Two battery packs lie side by side on this floor in an unmanned aircraft's body.

- Each pack: 73 mm wide, 220 mm long, 110 mm high, 3.6 kg.
- Datum: the rear bulkhead's front face, and the middle plane. The front bulkhead is 290 mm ahead, and the packs rest against it.
- The rear bulkhead's free slot, 20.2 × 4.2 mm, is in the middle; those at ±34 mm are filled from its other side. The front bulkhead has slots at ±34 mm.
- Two beams run underneath at ±34 mm, each 4 mm thick. Notches in their tops, 30 mm long and 3 mm deep, let the straps pass under the floor.
- Two straps, 25 mm wide, go round packs and floor at 118 and 238 mm.
- A low cross plate behind the packs, centred 67 mm ahead, has two tenons 20 × 4 mm at ±34 mm.
- The shell leaves 160 mm of width.
- Load: 7.2 kg at 4.6 g = 325 N.
- 60 needed each year.

With the beams below, this floor only has to spread the packs' weight sideways. It overhangs each beam by 37.5 mm. 325 N over 147 × 220 mm is 0.01 MPa, which bends 4 mm plywood to about 3 MPa there. Laser-cut plywood bonds to the beams and bulkheads and costs little.

The width is 147 mm, 1 mm more than the two packs, so the straps lie close round both.

One tab at the rear and two at the front match the free slots. Two slots of 20.2 × 4.2 mm take the cross plate's tenons, so that plate is keyed as well as glued.

Three 48 mm holes on the middle line, 60 mm apart, save about 14 g. They reach 24 mm from the middle and so leave the wood over the beams whole.

CAD program (CadQuery, mm):

```python
"""Pack tray.

y runs forward, and the datum, the rear bulkhead's front face, is at y = 1692; FRONT_FRAME_Y is that bulkhead's rear face, and STOP_Y the front bulkhead's. z = 0 is the floor's underside.
"""

import cadquery as cq

PLY = 4  # ribs, bulkheads and trays
FRONT_FRAME_Y = 1688
STOP_Y = 1982
TAB_X = 34
TAB_W = 20
PACK, PACK_Y, STRAP_Y = (73, 220, 110), 1762, (1810, 1930)
CLEAT_Y = PACK_Y - PLY - 1


def pair(x, *rest):
    return [(x, *rest), (-x, *rest)]


def tray(y0, y1, rear, front, rear_tabs, front_tabs, holes, slots):
    """A floor between two bulkheads, `rear` and `front` wide, with tabs at the given x."""
    tabs = [(x, y0 - PLY / 2) for x in rear_tabs] + [(x, y1 + PLY / 2) for x in front_tabs]
    part = (
        cq.Workplane("XY")
        .polyline([(-rear / 2, y0), (rear / 2, y0), (front / 2, y1), (-front / 2, y1)])
        .close()
        .extrude(PLY)
        .union(cq.Workplane("XY").pushPoints(tabs).rect(TAB_W, PLY).extrude(PLY))
    )
    for x, y, diameter in holes:
        part = part.cut(cq.Workplane("XY").center(x, y).circle(diameter / 2).extrude(PLY))
    return part.cut(cq.Workplane("XY").pushPoints(slots).rect(TAB_W + 0.2, PLY + 0.2).extrude(PLY))


holes = [(0, y, 48) for y in (*STRAP_Y, sum(STRAP_Y) / 2)]

result = tray(FRONT_FRAME_Y + PLY, STOP_Y, 2 * PACK[0] + 1, 2 * PACK[0] + 1, (0,), (TAB_X, -TAB_X), holes, pair(TAB_X, CLEAT_Y + PLY / 2))
```
